A gripper beam has two parallel members with a slot between them, in which two jaws hang and slide. Design the rear member. 20 are needed a year.

Datum: the beam's middle and underside.
- Jaws and cross pieces need the slot free to 55 mm behind the beam's centre line. The hangers' faces lie at 135 mm.
- End plates close the beam; their inner faces are 2,326 mm apart.
- On top, two seats for guide rails, 540 mm long and 40 mm wide, are centred at ±880 mm, 95 mm behind the centre line. Their undersides are 100 mm up. The rails' screws (M6 at 60 mm) end in the seats, but the tapped holes run on through this member's wall.
- At ±760 mm the beam hangs from 20 mm plates on its rear face, with eight M12 screws each: four across at 71 mm, in rows 21 and 79 mm up.
- Each jaw brings 0.74 kN of load up to 222 mm outside its hanger, and 440 N m from its closing force.
- A cable duct's two posts stand on top at ±328 mm, each held by one M5 screw 73 mm behind the centre line. Leads are clipped to the rear face at ±290 mm, each clip with two M4 screws, 42 and 58 mm up.

The room between slot and hangers is 80 mm and the rail seats lie at 100 mm, so a standard 80 × 100 mm tube fills it. I take a 5 mm wall in S235, sawn to 2,326 mm.

Weight and closing force together bend it with at most 0.74 × 222 + 440 = 604 N m. That is about 14 MPa with the hanger holes taken off, and it bows the 540 mm under a rail by less than 0.05 mm, so stiffness is ample for the rails.

A 5 mm wall holds fewer than three turns of an M12 thread. The hanger screws therefore pass through clearance holes into tapped plates inside the tube, and two 14 mm holes at each hanger let these plates be plug welded from outside. The rails' M6 holes are tapped after welding, through seat and wall together, so they line up. Small threaded holes take the duct's posts and the cable clips.

CAD program (CadQuery, mm):

```python
"""Rear spar; x and z as in the beam, but y from the tube's own middle, 95 mm behind the beam's."""

import cadquery as cq


def both(half, middle=0):
    return middle - half, middle + half


def row(count, pitch, middle=0):
    return tuple(middle + pitch * (k - (count - 1) / 2) for k in range(count))


def grid(us, vs):
    """Every point with one of these u and v; each is a number or a tuple."""
    us, vs = (v if isinstance(v, tuple) else (v,) for v in (us, vs))
    return [(u, v) for u in us for v in vs]


CLEAR = {4: 4.5, 5: 5.5, 6: 6.6, 8: 9, 10: 11, 12: 13.5, 16: 17.5, 20: 22}
PLUG_WELD = 14
GUIDE_25 = dict(wr=23, hr=22, waist=16.6, pitch=60, hole=7, head=11, sink=9, h=40, gap=5.5, w=48, body=48, flange=10, lc=84, lb=58, bx=35, by=35, m=6, deep=8)
RAM_X = 760
GRIPPER_L = 2350
GRIPPER_W = 270
SPAR_W, SPAR_H, SPAR_WALL, SPAR_R = 80, 100, 5, 9
SPAR_Y = (GRIPPER_W - SPAR_W) / 2
HANGER_HOLES = grid(row(4, 71), both(29, SPAR_H / 2))
HANGER_PLUGS = grid(both(71), SPAR_H / 2)
SPAR_END_T = 12
JAW_RAIL_L = 540
JAW_RAIL_X = 880
CLIP_PITCH = 16
SPAR_CLIPS = both(290)
JAW_LEAD_Z = SPAR_H / 2
DUCT = 40
DUCT_Y = 113
STILT_X = 328


def box_tube(w, h, wall, r, length):
    """Hollow section along x, standing on z = 0."""
    middle = (0, 0, h / 2)
    outer = cq.Workplane(origin=middle).box(length, w, h).edges("|X").fillet(r)
    inner = cq.Workplane(origin=middle).box(length, w - 2 * wall, h - 2 * wall).edges("|X").fillet(r - wall)
    return outer.cut(inner)


def back_holes(points, d):
    """Through the back wall, at (x, z)."""
    return cq.Workplane("XZ", origin=(0, SPAR_W / 2, 0)).pushPoints(points).circle(d / 2).extrude(SPAR_WALL)


def top_holes(points, d):
    """Through the top wall, at (x, y)."""
    return cq.Workplane("XY", origin=(0, 0, SPAR_H)).pushPoints(points).circle(d / 2).extrude(-SPAR_WALL)


def rail_row(guide, length, middle=0):
    return row(length // guide["pitch"], guide["pitch"], middle)


tube = box_tube(SPAR_W, SPAR_H, SPAR_WALL, SPAR_R, GRIPPER_L - 2 * SPAR_END_T)

for holes, d in ((HANGER_HOLES, CLEAR[12]), (HANGER_PLUGS, PLUG_WELD)):
    tube = tube.cut(back_holes([(x + u, z) for x in both(RAM_X) for u, z in holes], d))

tube = (
    tube
    .cut(top_holes([p for x in both(JAW_RAIL_X) for p in grid(rail_row(GUIDE_25, JAW_RAIL_L, x), 0)], 6))  # tapped with the rails' seats
    .cut(top_holes(grid(both(STILT_X), DUCT_Y - DUCT - SPAR_Y), 5))
    .cut(back_holes(grid(SPAR_CLIPS, both(CLIP_PITCH / 2, JAW_LEAD_Z)), 4))
)

result = tube
```
